This cover closes the front of an air cylinder and holds its 10 mm rod's guide and seal. Datum: outer face's centre, seen from outside, +Y toward the ports, depth Z inward.

- Barrel: face at Z 13, bore 25, with a 30° cone 26.6 wide and 1.4 deep that closes on a 24 x 1 O-ring.
- Outline: 40 mm square, 39.6 over faces, R7 corners; switch path 7.4 wide, 5 deep, 3.7 anticlockwise of each face's middle.
- M4 screws into the barrel at (-16, 5.3) and (16, -5.3), heads 7 x 3.1.
- Customer's M5 screws or M4 bolts at (±13, ±13).
- Rod seal 10 x 14 x 4; bush 10 x 16 x 8.
- Bumper 19.5 across, 3.2 thick, striking face at Z 16.7; eight snap lugs, 22.7 across, 3 wide, 1 thick.
- One M5 port on top, open at any bumper angle.

Test pressure 15 bar; bumper peak 1.9 kN. 3,000 yearly.

A slice of 6063-T6 profile brings the outline and switch paths, so only the ends and holes are cut. The spigot, bush seat and seal seat are turned in one chucking, which keeps the rod in line with the bore.

The seal goes in from inside against a 1 mm lip, and the bush shuts it in, so no closed groove has to be cut. The spigot is 24.95 mm, with a 24.4 mm recess at its root for the O-ring. The bumper's seat is 22 mm wide and 2 mm deep, with a 22.8 mm undercut for the lugs.

The M4 heads reach 19.5 mm sideways from the middle and the side is at 19.8, so no wall can stand there. Their pockets run out through the side, 4.5 mm deep to sink the heads.

The port sits 5 mm right of the middle, clear of the switch path. Its 2 mm drillings end in a 36° arc beside the bumper, longer than a lug is wide.

The part in build123d (millimetres):

```python
"""Front cover. The outer face's centre is the origin and Z points outward, so a depth Z in the brief is -Z here."""

from math import atan2, degrees, hypot, radians, tan
from build123d import *

BORE = 25
FRONT_T = 13
LEAD = 0.3                      # lead-in chamfers
EDGE = 0.2                      # broken edges
CONE = 30                       # degrees, lead-ins that a seal passes
DRILL_POINT = 140               # degrees
SQUARE = 40                     # over the round corners
FLATS = 39.6                    # over the four faces
MOUNT_PITCH = 26                # ISO 21287, 25 bore
CORNER_R = (SQUARE - MOUNT_PITCH) / 2
FLUTE_AT = 12.5                 # a fine flute parts each corner from the face
FLUTE_R, FLUTE_DEPTH = 0.7, 0.15
SLOT_AT = -3.7
SLOT_DEPTH = 5
SLOT_W = 7.4                    # plain through the covers, so that a switch slides in from the end
SLOT_R = 0.4
T_MOUTH = 5.35                  # between the barrel's lips
T_W, T_H = 6.85, 3.65           # chamber behind the lips
MOUNT_THREAD = 5
MOUNT_CBORE_D, CBORE_DEPTH = 8, 4.5
MOUNT_HOLES = [(sx * MOUNT_PITCH / 2, sy * MOUNT_PITCH / 2) for sx, sy in ((-1, 1), (1, -1), (1, 1), (-1, -1))]
SCREW_X, SCREW_Y = -16, 5.3
SCREW_HOLES = [(SCREW_X, SCREW_Y), (-SCREW_X, -SCREW_Y)]
SCREW_CLEAR = 4.5
SCREW_BREAK = 0.1               # clears the radius under the head and leaves it its bearing face
WINDOW_W = 8.6                  # where a screw's pocket breaks out through the side
SEAM = 0.3                      # chamfer that marks the joint between cover and barrel
PORT_X = 5
FRONT_PORT_AT = 7.5
PORT_THREAD = 5
PORT_SPOT_D, PORT_SPOT_DEPTH = 8, 0.3
PORT_THREAD_L, PORT_DEPTH = 6, 7.6
M5_PITCH = 0.8
AIR_D, AIR_Y = 2, 8.5           # drillings from the port to the bore
AIR_PAST = 0.5                  # each runs so far past the other's axis
AIR_R, AIR_ANGLE = hypot(PORT_X, AIR_Y), degrees(atan2(AIR_Y, PORT_X))
AIR_ARC, AIR_SLOT_DEPTH = 36, 1.5       # the drilling opens into an arc that no lug of the bumper can cover
SPIGOT_D, SPIGOT_L = BORE - 0.05, 2.5   # centres in the bore beyond the cone
GLAND_D, GLAND_W = 24.4, 1.3    # recess at the spigot's root
BUMPER_SEAT_D = 22
BUMPER_SEAT_DEPTH = 2
UNDERCUT_D, UNDERCUT_W = 22.8, 1.1
MOUTH_D = 11.3
MOUTH_L = 1
ROD_SEAL_D = 14
SEAL_LEAD = 0.5
SEAL_MOUTH_D = ROD_SEAL_D + 2 * SEAL_LEAD * tan(radians(CONE))
BUSH_D, BUSH_L = 16, 8          # ISO 2795 sintered bush in an H7 seat, flush with the bumper's floor
BUSH_AT = FRONT_T + SPIGOT_L - BUMPER_SEAT_DEPTH - BUSH_L


def outline(tee=False):
    """Section of the extrusions: round corners, fluted faces and four slots, with lips if tee."""
    with BuildSketch() as side:
        with Locations((0, SQUARE / 2)):
            Rectangle(2 * FLUTE_AT, SQUARE - FLATS)
        with Locations((0, FLATS / 2 - FLUTE_DEPTH + FLUTE_R)):
            with GridLocations(2 * FLUTE_AT, 0, 2, 1):
                Circle(FLUTE_R)
        with Locations((SLOT_AT, FLATS / 2 - SLOT_DEPTH)):
            if tee:
                RectangleRounded(T_W, T_H, SLOT_R, align=(Align.CENTER, Align.MIN))
                Rectangle(T_MOUTH, 2 * SLOT_DEPTH, align=(Align.CENTER, Align.MIN))
            else:
                RectangleRounded(SLOT_W, 2 * SLOT_DEPTH, SLOT_R, align=(Align.CENTER, Align.MIN))
    with BuildSketch() as section:
        RectangleRounded(SQUARE, SQUARE, CORNER_R)
        with PolarLocations(0, 4):
            add(side.sketch, mode=Mode.SUBTRACT)
    return section.sketch


def screw_pockets():
    """Two counterbores run on round the cover screws and out through the sides."""
    x, y = MOUNT_HOLES[0]
    bend = SCREW_Y - WINDOW_W / 2 + MOUNT_CBORE_D / 2
    with BuildSketch() as pocket:
        SlotCenterPoint((x, (y + bend) / 2), (x, y), MOUNT_CBORE_D)
        with Locations((x, SCREW_Y)):
            Rectangle(2 * CORNER_R, WINDOW_W, align=(Align.MAX, Align.CENTER))
    with BuildSketch() as pair:
        with PolarLocations(0, 2):
            add(pocket.sketch)
    return pair.sketch


def half_section(points):
    """Half section of a round piece from (diameter, z) corners, to be revolved about Z."""
    with BuildSketch(Plane.XZ) as section:
        with BuildLine():
            Polyline([(d / 2, z) for d, z in points], close=True)
        make_face()
    return section.sketch


def point_length(d):
    return d / 2 / tan(radians(DRILL_POINT / 2))


def drilling(d, depth, thread=0, thread_l=0):
    """What a drill, and after it a countersink and a tap, take from a face at z = 0."""
    mouth = [(thread + 2 * LEAD, 0), (thread, -LEAD), (thread, -thread_l), (d, -thread_l)] if thread else [(d, 0)]
    with BuildPart() as hole:
        revolve(half_section([(0, 0), *mouth, (d, -depth), (0, -depth - point_length(d))]), Axis.Z)
    return hole.part


def spigot_corners(t):
    """A cover's spigot, from its root to the floor of the bumper seat, as (diameter, depth below the outer face)."""
    end = t + SPIGOT_L
    floor = end - BUMPER_SEAT_DEPTH
    return [(GLAND_D, t), (GLAND_D, t + GLAND_W), (SPIGOT_D, t + GLAND_W), (SPIGOT_D, end - EDGE), (SPIGOT_D - 2 * EDGE, end),
            (BUMPER_SEAT_D + 2 * LEAD, end), (BUMPER_SEAT_D, end - LEAD), (BUMPER_SEAT_D, floor + UNDERCUT_W),
            (UNDERCUT_D, floor + UNDERCUT_W), (UNDERCUT_D, floor)]


def cover(t, port_at, inward):
    """What both covers share. The outer face is at z = 0, and the barrel lies toward inward (1 or -1)."""
    floor = t + SPIGOT_L - BUMPER_SEAT_DEPTH
    inner = Plane((PORT_X, AIR_Y, inward * floor), z_dir=(0, 0, inward))
    top = Plane((PORT_X, FLATS / 2, inward * port_at), z_dir=(0, 1, 0))
    with BuildPart() as part:
        extrude(outline(), t, dir=(0, 0, inward))
        chamfer(part.faces().sort_by(Axis((0, 0, 0), (0, 0, inward)))[-1].edges(), SEAM)
        # spigot with O-ring recess and bumper seat
        corners = [(0, t), *spigot_corners(t), (0, floor)]
        revolve(half_section([(d, inward * z) for d, z in corners]), Axis.Z)
        # screw pockets, counterbores and holes
        extrude(screw_pockets(), CBORE_DEPTH, dir=(0, 0, inward), mode=Mode.SUBTRACT)
        with Locations(*MOUNT_HOLES[2:]):
            Hole(MOUNT_CBORE_D / 2, CBORE_DEPTH)
        for holes, d, lead in ((MOUNT_HOLES, MOUNT_THREAD, LEAD), (SCREW_HOLES, SCREW_CLEAR, SCREW_BREAK)):
            with Locations(*[Plane((x, y, inward * CBORE_DEPTH), z_dir=(0, 0, -inward)) for x, y in holes]):
                CounterSinkHole(d / 2, d / 2 + lead, t, 90)
        # port and its two drillings
        with Locations(top):
            Hole(PORT_SPOT_D / 2, PORT_SPOT_DEPTH)
            add(drilling(AIR_D, FLATS / 2 - AIR_Y + AIR_PAST), mode=Mode.SUBTRACT)
        with Locations(top.offset(-PORT_SPOT_DEPTH)):
            add(drilling(PORT_THREAD - M5_PITCH, PORT_DEPTH, PORT_THREAD, PORT_THREAD_L), mode=Mode.SUBTRACT)
        with Locations(inner):
            add(drilling(AIR_D, floor - port_at + AIR_PAST), mode=Mode.SUBTRACT)
        # the arc by which the air leaves, beside the bumper
        with BuildSketch(Plane.XY.offset(inward * floor)):
            SlotArc(CenterArc((0, 0), AIR_R, AIR_ANGLE - AIR_ARC / 2, AIR_ARC, mode=Mode.PRIVATE), AIR_D)
        extrude(amount=AIR_SLOT_DEPTH, dir=(0, 0, -inward), mode=Mode.SUBTRACT)
    return part.part


floor = BUSH_AT + BUSH_L
with BuildPart() as part:
    add(cover(FRONT_T, FRONT_PORT_AT, -1))
    # mouth, seal seat and bush seat
    revolve(half_section([
        (0, 0), (MOUTH_D + 2 * LEAD, 0), (MOUTH_D, -LEAD), (MOUTH_D, -MOUTH_L), (ROD_SEAL_D, -MOUTH_L),
        (ROD_SEAL_D, SEAL_LEAD - BUSH_AT), (SEAL_MOUTH_D, -BUSH_AT), (BUSH_D, -BUSH_AT),
        (BUSH_D, LEAD - floor), (BUSH_D + 2 * LEAD, -floor), (0, -floor)]), Axis.Z, mode=Mode.SUBTRACT)

result = part.part
```
